A robot's fingertip needs a soft gripping face that passes pressure on to a sensor behind it.

- Yearly need: 800.
- Datum: the last joint's axis, z toward the tip, the gripping side at -y. The nylon fingertip has a flat seat at y = -1.5, from z = 8.6 to its end at z = 32. It is 16 wide and rounds off toward the tip, and the pad completes its shape to a depth of about y = -8.
- The sensor, 9.6 x 14.4 x 2, is bonded into the fingertip between z = 10 and 24.4 and stands 1.5 proud of the seat.
- The fingertip can take recesses up to 3.5 deep behind the seat, but not within |x| < 1.5 below z = 20, where the sensor's lead runs. At z = 8.6 a shoulder rises from the seat to the fingertip's full depth. It is 2.2 thick next to the seat, and can take a recess up to 0.6 deep there.
- Up to 9 N press on the pad, and objects drag along it both ways.
- A worn pad is changed by hand, without glue.

Gripping asks for a soft face with friction, and the sensor for an even layer above it. Silicone gives the first, but the second only in part, as the pad is round outside and the sensor flat. It is pressed in a mould that parts at the seat, so the gripping face has no flash line across it.

The pad has a pocket that fits round the sensor. Over its middle lie about 5 mm of silicone near the joint and 3.6 mm at the far end, where the fingertip rounds off. Toward the sensor's sides they thin to about 3.9 and 2.2 mm, so its cells must be calibrated one by one with a pad on.

Dragging would peel the pad at its root first. There a tongue, 8 mm wide and 0.6 mm long, tucks under the fingertip's edge. Two barbed keys, 6 mm long, stand either side of the sensor at x = ±5.8 to 6.8, clear of the lead. A barbed peg of 2 mm holds the tip end at z = 26.9. All are less than 3 mm high. The barbs are undercuts, but silicone gives enough to come out of the mould, and to be pulled off by hand when the pad is worn.

CAD program (build123d, mm):

```python
"""Finger pad."""

import math
from types import SimpleNamespace as Sizes
from build123d import *

PRESS_SEAT = {1.5: 1.49, 2: 1.99, 3: 2.985, 4: 3.985}  # holes for the joints' pins, by diameter; the pad has none
BUSH_FLANGE = 0.5
SIDE_PLAY = 0.05


def joint(pin, seat, length, flange_d, inner, outer):
    """The bush's sizes, and the two faces of each cheek that holds one."""
    return Sizes(pin=pin, pin_seat=PRESS_SEAT[pin], seat=seat, length=length, flange_d=flange_d, inner=inner, outer=outer, fork=outer + BUSH_FLANGE + SIDE_PLAY)


SMALL = joint(2, 3.5, 2.5, 5.5, 3.6, 5.9)
JOINT_PULLEY = Sizes(r=5.5, joint=SMALL, anchor_r=3.85, anchor=45, pin_r=3.85, pins=(180,), hub=1.7)
JOINT_RANGE = 76.9
GAP = 0.3
DISTAL = Sizes(length=32, w=8, d=8, r=6.5, root=SMALL, pulley=JOINT_PULLEY, side=1, nose=6.1, recess=7, bend=JOINT_RANGE, pad_z=8.6, pad_y=-1.5)
TONGUE = Sizes(w=8, t=1, length=0.6)  # tucks the root of a tip pad in
PAD_KEY = Sizes(x=5.8, w=1, z=1, length=6, neck=1.4, h=2.8)  # a barbed key either side of the sensor holds the root down
ARRAY = Sizes(w=9.6, length=14.4, t=2, sunk=0.5, edge=1.4, tail=2.2)  # 6 x 12 cells with their readout
PEG_D, PEG_H, PEG_NECK, PEG_BARB = 2, 2.5, 1, 0.4  # barbed pegs button the pads on
Y = Vector(0, 1, 0)


def side_view(x=0.0):
    """Sketch in (y, z), extrude toward +x."""
    return Plane.YZ.offset(x)


def front_view(y=0.0):
    """Sketch in (x, z), extrude toward -y."""
    return Plane.XZ.offset(-y)


def span(u0, u1, v0, v1, r=0.0, mode=Mode.ADD):
    """A rectangle between limits, in the open sketch."""
    with Locations(((u0 + u1) / 2, (v0 + v1) / 2)):
        if r:
            RectangleRounded(abs(u1 - u0), abs(v1 - v0), r, mode=mode)
        else:
            Rectangle(abs(u1 - u0), abs(v1 - v0), mode=mode)


def outline(points, mode=Mode.ADD):
    """A polygon in the open sketch."""
    area = sum(a[0] * b[1] - a[1] * b[0] for a, b in zip(points, points[1:] + points[:1]))
    Polygon(*(points if area > 0 else points[::-1]), align=None, mode=mode)


def peg():
    with BuildPart() as barbed:
        r = PEG_D / 2
        revolve(turned([(0, 0), (r, 0), (r, PEG_NECK), (r + PEG_BARB, PEG_NECK), (r + PEG_BARB, PEG_NECK + 0.3), (r - 0.2, PEG_H), (0, PEG_H)]), Axis.Z)
    return barbed.part


def turned(points):
    """The half section (radius, z) of a round piece."""
    with BuildSketch(Plane.XZ) as section:
        outline(points)
    return section.sketch


def fingertip(k):
    """The outer shape of a distal link with its pad."""
    with BuildPart() as tip:
        for step in range(13):
            along = math.sin(math.radians(step * 7.1))
            size = math.sqrt(1 - along ** 5.5)
            with BuildSketch(Plane.XY.offset(-k.d + along * (k.length + k.d))):
                RectangleRounded(2 * k.w * size, 2 * k.d * size, (k.r + (k.d - k.r) * 0.8 * along ** 2) * size)
        loft()
    return tip.part


def peg_z(k):
    return k.pad_z + ARRAY.edge + ARRAY.length + 2.5


def array_pocket(k, play):
    with BuildSketch(front_view(k.pad_y + ARRAY.sunk)) as pocket:
        z = k.pad_z + ARRAY.edge
        span(-ARRAY.w / 2 - play, ARRAY.w / 2 + play, z - play, z + ARRAY.length + play, 1)
    return pocket.sketch


def tongue(k):
    with BuildSketch(Plane.XY.offset(k.pad_z)) as section:
        span(-TONGUE.w / 2, TONGUE.w / 2, k.pad_y - TONGUE.t, k.pad_y)
    return section.sketch


def pad_keys(k, socket=False):
    key = PAD_KEY
    barb = [(key.x - PEG_BARB - 0.1, key.h + GAP), (key.x - PEG_BARB - 0.1, key.neck)] if socket else [(key.x + 0.2, key.h), (key.x - PEG_BARB, key.neck + 0.3), (key.x - PEG_BARB, key.neck)]
    with BuildSketch(Plane.XY.offset(k.pad_z + key.z)) as section:
        for s in (-1, 1):
            outline([(s * x, k.pad_y + y) for x, y in [(key.x, 0), (key.x + key.w, 0), (key.x + key.w, barb[0][1]), *barb, (key.x, key.neck)]])
    return section.sketch


k = DISTAL

with BuildPart() as pad:
    add(fingertip(k))
    with BuildSketch(side_view()):
        span(-2 * k.d, k.pad_y, k.pad_z, 2 * k.length)
    extrude(amount=2 * k.w, both=True, mode=Mode.INTERSECT)
    extrude(array_pocket(k, 0), ARRAY.t, mode=Mode.SUBTRACT)
    extrude(tongue(k), -TONGUE.length)
    extrude(pad_keys(k), PAD_KEY.length)
    with Locations(Plane((0, k.pad_y, peg_z(k)), z_dir=Y)):
        add(peg())

result = pad.part
```
